Sensors on a self-driving floor cleaner must look sideways from well outside its body, and this arm carries them on the left. Dimensions are x from the centre plane, y forward of the rear axle and z above the floor. The arm grows from a flat wall of the sensor collar at x 142, and cables enter there at y 525, z 1125. Three M6 rivet nuts in that wall hold the arm, at y 492, z 1152, at y 478, z 1118 and at y 454, z 1132. Its end needs two flat faces for a sensor plate, meeting at x 352, z 1103: the upper leans in by 3.6°, the lower slopes in underneath at 39° to the floor. The plate's two M4 screws enter the lower face at y 494 and y 482, 54 and 64 mm down the slope from where the faces meet. A signal lamp for a 136 × 16 mm slot faces forward. The hood's crown passes below, rising from z 1033 at y 570 to z 1122 at y 415. Outside x 236 a hand hold is cut into the hood, and it runs out under the arm's rear, from y 442 back. Stay within x 390 and z 1300. Plate, sensors and lamp weigh under half a kilogram. We need 300 a year.

Light sensors on a long reach need stiffness more than strength, and a closed shell gives it. Rotomoulding in HDPE makes this shape in one piece with a low-cost mould. The wall is 4 mm, and the flat facets meet in rounded edges, where the powder flows and fuses well.

The underside follows the hood's crown 3 mm away, so no wide gap shows except over the hand hold. A gap of 0.5 mm would be too little: rotomoulded sizes scatter by about 1%, which is 1 mm over the 110 mm from the screws down to the underside's front, and the collar and hood add their own. The arm could then foul the hood before it seats on the collar. The front has a 3 mm hollow round the lamp slot, which sets the lens back behind the face. A raised band runs round the root.

After moulding, the end is opened on a router. The same opening lets a long driver reach three M6 screws in the root wall, over 200 mm inside. Steel sleeves carry their clamping force, because polyethylene would creep and let the arm droop. A 20 mm hole in the root passes the cables, and two M4 rivet nuts in the lower end face hold the sensor plate.

CAD program (build123d, mm):

```python
"""Pod left. The origin is on the floor under the rear axle, and the front points to -y, so the brief's y 525 is -525 here."""

import functools
import math
from build123d import *

SMALL_WALL = 4
CROWN_X, SHOULDER_X = 218, 330
CROWN = [(-1040, 560), (-950, 690), (-822, 841), (-690, 956), (-570, 1033), (-415, 1122), (-290, 1195), (250, 1500)]
SHOULDER = [(-990, 490), (-885, 620), (-755, 752), (-625, 852), (-510, 920), (-385, 1020), (-290, 1110), (250, 1450)]


def V(p):
    return Vector(*p)


def sunk(rings, wall, first=None, last=None):
    """Rings of points moved into the body by wall, mitred between neighbouring rings. first, last: (normal, distance) of the end faces."""
    moved = []
    for i, ring in enumerate(rings):
        row = []
        for j, p in enumerate(ring):
            a, b = p - ring[max(j - 1, 0)], ring[min(j + 1, len(ring) - 1)] - p
            along = (a * b.length ** 2 + b * a.length ** 2 if a.length and b.length else a + b).normalized()
            n1, w1 = (along.cross(p - rings[i - 1][j]).normalized(), wall) if i else first
            n2, w2 = (along.cross(rings[i + 1][j] - p).normalized(), wall) if i < len(rings) - 1 else last
            c = n1.dot(n2)
            row.append(p - (n1 * wall if c > 0.9999 else (n1 * (w1 - c * w2) + n2 * (w2 - c * w1)) / (1 - c * c)))
        moved.append(row)
    return moved


def creases(part, least=20, most=180):
    """The edges at which the surface turns by least to most degrees."""
    sides = {}
    for face in part.faces():
        for edge in face.edges():
            sides.setdefault(edge, []).append(face)
    turn = lambda e, f: f[0].normal_at(e @ 0.5).get_angle(f[1].normal_at(e @ 0.5))
    return [e for e, f in sides.items() if len(f) == 2 and least < turn(e, f) < most]


def corners(points, radius=0, grow=0):
    """The corners (point, radius) of a polygon, anticlockwise, grown or shrunk all round."""
    given = list(zip(points, radius if isinstance(radius, (list, tuple)) else [radius] * len(points)))
    if sum(a[0] * b[1] - a[1] * b[0] for a, b in zip(points, points[1:] + points[:1])) < 0:
        given.reverse()
    moved = []
    for k, (p, r) in enumerate(given):
        a, b = (V(p) - V(given[k - 1][0])).normalized(), (V(given[(k + 1) % len(given)][0]) - V(p)).normalized()
        q = V(p) + (a + b).cross(Vector(0, 0, grow / (1 + a.dot(b))))
        moved.append(((q.X, q.Y), max(r + math.copysign(1, a.cross(b).Z) * grow, 0) if r else 0))
    return moved


def outline(points, radius=0, grow=0, plane=Plane.XY):
    """A sketch of a polygon with rounded corners (one radius, or one for each)."""
    moved = corners(points, radius, grow)
    with BuildSketch(plane) as s:
        Polygon(*[p for p, r in moved], align=None)
        for p, r in moved:
            if r:
                fillet(s.vertices().sort_by_distance((*p, 0))[0], r)
    return s.sketch


@functools.cache
def crown_body(wall=0):
    """All that lies under the hood's crown and shoulders."""
    lines = [(-SHOULDER_X, SHOULDER), (-CROWN_X, CROWN), (CROWN_X, CROWN), (SHOULDER_X, SHOULDER)]
    rings = sunk([[Vector(x, y, z) for y, z in line[::-1]] for x, line in lines], wall, (Vector(-1, 0, 0), 0), (Vector(1, 0, 0), 0))
    steps = [-y for y, z in CROWN[::-1]]
    wires = [Wire([Edge.make_spline(r, parameters=steps), *Wire.make_polygon([r[-1], (r[-1].X, r[-1].Y, 300), (r[0].X, r[0].Y, 300), r[0]], close=False).edges()]) for r in rings]
    with BuildPart() as p:
        add(Solid.make_loft(wires, True))
        fillet([e for e in p.edges() if e.length > 1400 and abs(e.center().X) < SHOULDER_X - 50], 16 - wall)
    return p.part


def dent(plane, floor, mouth, depth, slope, wall):
    """A shallow hollow under a plane, from its floor's outline to its mouth's, for the outside or the inside of a wall."""
    rims, grow = [(floor, -depth), (mouth, 0), (mouth, 30)], wall * math.tan(math.radians(slope / 2))
    return Solid.make_loft([Wire.make_polygon([plane.from_local_coords((*p, h - wall)) for p, r in corners(rim, 0, grow)]) for rim, h in rims], True)


COLLAR_X = 142
POD = [
    [(143, -610, 1061), (143, -609, 1128), (333, -579, 1140)],        # front
    [(143, -609, 1124), (333, -579, 1137), (143, -540, 1178)],        # brow
    [(143, -540, 1176), (340, -520, 1180), (340, -462, 1211)],        # crown
    [(143, -455, 1208), (340, -455, 1214), (340, -408, 1174)],        # back
    [(143, -410, 1176), (340, -410, 1176), (340, -378, 1112)],        # lower back
    [(352, -500, 1103), (352, -404, 1103), (255, -546, 1024)],        # under the tip
    [(352, -480, 1085), (255, -546, 1020), (275, -400, 1072)],        # under the back
    [(143, -610, 1052), (333, -580, 1070), (200, -564, 1016)],        # chin
    [(352, -400, 1103), (352, -500, 1103), (346, -470, 1198)],        # tip
    [(328, -579, 1140), (330, -580, 1080), (352, -524, 1130)]]        # corner
POD_FRONT = Plane((247, -593.4, 1077), (130, 20.5, 14), (20.5, -130, 0))
SCOOP = (POD_FRONT, [(-69, -8.5), (69, -8.5), (69, 8.5), (-69, 8.5)], [(-78, -17), (76, -17), (76, 14), (-78, 14)], 3, 20)      # round the lamp
POD_BAND = [(-596, 1076), (-606, 1102), (-606, 1125), (-547, 1171), (-464, 1216), (-412, 1171), (-420, 1140)]       # a raised band over the root
BAND_STEPS = {147: -5, 157: 2.5, 172: 2.5, 188: -5}                                                                  # its height, along x


def facets(planes, middle, inset):
    """The convex body round middle that lies inset inside the planes."""
    with BuildPart() as p:
        with Locations(middle):
            Box(900, 900, 900)
        for a, b, c in planes:
            n = (V(b) - V(a)).cross(V(c) - V(a)).normalized()
            n = n if n.dot(V(middle) - V(a)) > 0 else -n
            split(bisect_by=Plane(V(a) + n * inset, z_dir=n))
    return p.part


@functools.cache
def pod_body(wall):
    root = [(COLLAR_X + 0.1, 0, 0), (COLLAR_X + 0.1, 1, 0), (COLLAR_X + 0.1, 0, 1)]
    with BuildPart() as p:
        add(facets(POD + [root, [(0, 0, 980), (1, 0, 980), (0, 1, 980)]], (250, -500, 1130), 12))
        offset(amount=12 - wall)
        add(crown_body(-wall - 3), mode=Mode.SUBTRACT)      # the gap to the hood takes up the scatter of the mouldings
        fillet(creases(p.part), 7.5 - wall)
        add(dent(*SCOOP, wall), mode=Mode.SUBTRACT)
        loft([outline(POD_BAND, 14, rise - 1.08 * wall, Plane.YZ.offset(x)) for x, rise in BAND_STEPS.items()], ruled=True)
    return p.part


UP = (0, 0, 1)
RIGHT = (-1, 0, 0)
REAR = (0, 1, 0)


def spots(points, way, on=Plane.XY):
    """Places for fasteners, with z pointing out of the work."""
    return [on.location * Plane(p, z_dir=way).location for p in points]


def down(places, depth):
    return [place * Pos(0, 0, -depth) for place in places]


def box_of(x0, x1, y0, y1):
    return [(x0, y0), (x1, y0), (x1, y1), (x0, y1)]


def turned(profile):
    """A body of revolution about z, from its (diameter, z) corners."""
    with BuildPart() as p:
        revolve(outline([(d / 2, z) for d, z in profile], plane=Plane.XZ), Axis.Z)
    return p.part


SMALL_RIVET_NUT = (6, 12, 9)
WALL_SLEEVE = 10


def oblong(length, width):
    return outline(box_of(-length / 2, length / 2, -width / 2, width / 2), width / 2 - 1.5)


LAMP_SIZE = (136, 16)
PLATE_T = 2
POD_LAMP = POD_FRONT.offset(-SCOOP[3])
TIP_X, TIP_Z = 352, 1103
UNDER = Plane((TIP_X, 0, TIP_Z), REAR, (79, 0, -97))
POD_HOLES, POD_CABLE = [(-492, 1152), (-478, 1118), (-454, 1132)], (-525, 1125)
FLANGE_SCREWS = spots([(-494, -54, PLATE_T), (-482, -64, PLATE_T)], UP, UNDER)
POD_WINDOWS = [(Plane.YZ.offset(360), outline([(-494, 1074), (-440, 1074), (-440, 1128), (-478, 1173), (-507, 1173), (-516, 1160), (-516, 1136), (-494, 1112)], 6.5), 56),
               (POD_LAMP.offset(10), oblong(*LAMP_SIZE), 18)]


def for_nuts(places, nut, depth):
    return places, nut[0], depth, nut[2]


def pod_holes():
    root = lambda points: spots([(COLLAR_X + 0.1, *p) for p in points], RIGHT)
    return [(root(POD_HOLES), WALL_SLEEVE + 0.2, 7), (root([POD_CABLE]), 20, 7), for_nuts(down(FLANGE_SCREWS, PLATE_T), SMALL_RIVET_NUT, 7)]


def cover(body, wall, windows, drilled):
    """A shell less its windows (the plane that the cutter comes from, an outline, a depth) and holes; the offcuts fall out."""
    with BuildPart() as cutters:
        for plane, face, depth in windows:
            add(Solid.extrude(plane * face.faces()[0], plane.z_dir * -depth))
        for places, d, depth, *head in drilled:
            mouth = [(head[0] + 2, 1), (d, (d - head[0]) / 2)] if head else [(d, 1)]
            add([place * turned([(0, 1), *mouth, (d, -depth), (0, -depth)]) for place in places])
    with BuildPart() as p:
        add(body(0))
        add(body(wall), mode=Mode.SUBTRACT)
        add(cutters.part, mode=Mode.SUBTRACT)
        add(p.solids().sort_by(SortBy.VOLUME)[-1], mode=Mode.REPLACE)
    return p.part


@functools.cache
def make_pod_left():
    return cover(pod_body, SMALL_WALL, POD_WINDOWS, pod_holes())


result = make_pod_left()
```
